A robot's camera head stands on an upturned sheet tray that drops over the end of the mast. Two identical pieces, one at each side, join tray and mast, so that the head comes off with side screws only.

- Datum: the mast's axis and the top face of its end plate, which is 120 mm square.
- End plate: M5 threads 53 mm out, 32 mm to each side of the middle.
- The tray rests on the piece, and has 11 mm holes that clear the heads of the M5 screws. Its inner side faces are 78.5 mm out, with M4 screws 25 mm to each side of the middle, 12.5 mm below the datum.
- A 4 mm steel ring, 150.5 mm square outside, is carried between the two pieces, its underside 21.5 mm below the datum.
- Load: a 100 N push, 200 mm above.
- 200 a year.

The piece has to reach from threads on a level face to screws in an upright one, so it is an angle: 3 mm DC01 sheet, laser-cut with one bend.

The leg fits between the ring at 75.25 mm and the tray at 78.5 mm. At 3 mm thick it leaves 0.25 mm of play, enough for the tray to slide on and be drawn in by its screws. The leg ends 2 mm above the ring's underside, which leaves a corner for the weld. The pair is zinc plated with the ring.

Two 5.4 mm holes in the leg take pressed-in M4 nuts, since nobody can reach behind it once the tray is on. The level part has two 5.5 mm holes.

A 100 N push at 200 mm lifts one side with 20,000/157 = 127 N, about 24 mm outside the plate's screws. The piece is 80 mm wide, and through its holes 104 mm³ remain, so the stress is about 30 MPa.

CAD program (build123d, mm):

```python
"""Tray ear. The right one; z = 0 lies on the top plate. The tray is screwed to its leg from the side."""

from build123d import *

def grid(x, y, x0=0, y0=0):
    """Four points at +-x, +-y from (x0, y0)."""
    return [(x0 + i * x, y0 + j * y) for i in (-1, 1) for j in (-1, 1)]


CLEAR = {2: 2.4, 3: 3.4, 4: 4.5, 5: 5.5, 6: 6.6, 8: 9}
CLINCH = {3: (6.3, 1.5, 4.2), 4: (7.9, 2, 5.4), 5: (8.7, 2, 6.4)}  # self-clinching nuts: body, height, hole
SIDES = (-1, 1)
UP = (0, 0, 1)
TOP_PLATE = (120, 120, 8)
TRAY_W = 160
TRAY_T = 1.5
TRAY_Z = 717
TRAY_SCREWS = grid(53, 32)
TRAY_EAR_T, TRAY_EAR_W, TRAY_EAR_X, TRAY_EAR_Z, TRAY_SIDE_SCREW = 3, 80, 46, 693, (25, 700)
TRAY_PLAY = 0.25  # at each ear, for the coats and the bends; the tray's sides spring in under their screws
INNER_TOP = TRAY_Z - TRAY_T - TRAY_EAR_T - TOP_PLATE[2]
UNDER = (Align.CENTER, Align.CENTER, Align.MAX)


def spot(point, up=UP, along=None):
    """A place whose z points `up` and whose x points `along`."""
    return Plane(origin=point, x_dir=along, z_dir=up).location


def spots(points, z=0, up=UP, at=(0, 0)):
    """Places at the points (x, y) of a level face."""
    return [spot((at[0] + x, at[1] + y, z), up) for x, y in points]


def drill(places, d, depth):
    with Locations(*places):
        Cylinder(d / 2, depth, align=UNDER, mode=Mode.SUBTRACT)


def fold(plane, points, t, width, radius=None):
    """Sheet of thickness t, bent along a middle line in the plane, `width` wide about that plane."""
    line, radius = [Vector(*p) for p in points], radius or t
    across = [Vector(a.Y - b.Y, b.X - a.X).normalized() for a, b in zip(line, line[1:])]
    pairs = list(zip(across[:1] + across, across + across[-1:]))
    sides = {s: [p + (a + b) * (s * t / 2 / (1 + a.dot(b))) for p, (a, b) in zip(line, pairs)] for s in SIDES}
    with BuildSketch(plane) as section:
        with BuildLine():
            Polyline(*sides[-1], *sides[1][::-1], close=True)
        make_face()
        for s in SIDES:
            for p, (a, b) in list(zip(sides[s], pairs))[1:-1]:
                fillet(section.vertices().sort_by_distance(p)[0], radius if s * a.cross(b).Z > 0 else radius + t)
    extrude(section.sketch, amount=width / 2, both=True)


def tray_side_screws(half_width, z, sides=SIDES):
    """As seen from the height z."""
    return [spot((s * half_width, j * TRAY_SIDE_SCREW[0], TRAY_SIDE_SCREW[1] - z), (s, 0, 0)) for s in sides for j in SIDES]


t, outside, z = TRAY_EAR_T, TRAY_W / 2 - TRAY_T - TRAY_PLAY, INNER_TOP + TOP_PLATE[2]
with BuildPart() as ear:
    fold(Plane.XZ, [(TRAY_EAR_X, t / 2), (outside - t / 2, t / 2), (outside - t / 2, TRAY_EAR_Z - z)], t, TRAY_EAR_W)
    drill(spots([p for p in TRAY_SCREWS if p[0] > 0], t), CLEAR[5], t)
    drill(tray_side_screws(outside, z, [1]), CLINCH[4][2], t)

result = ear.part
```
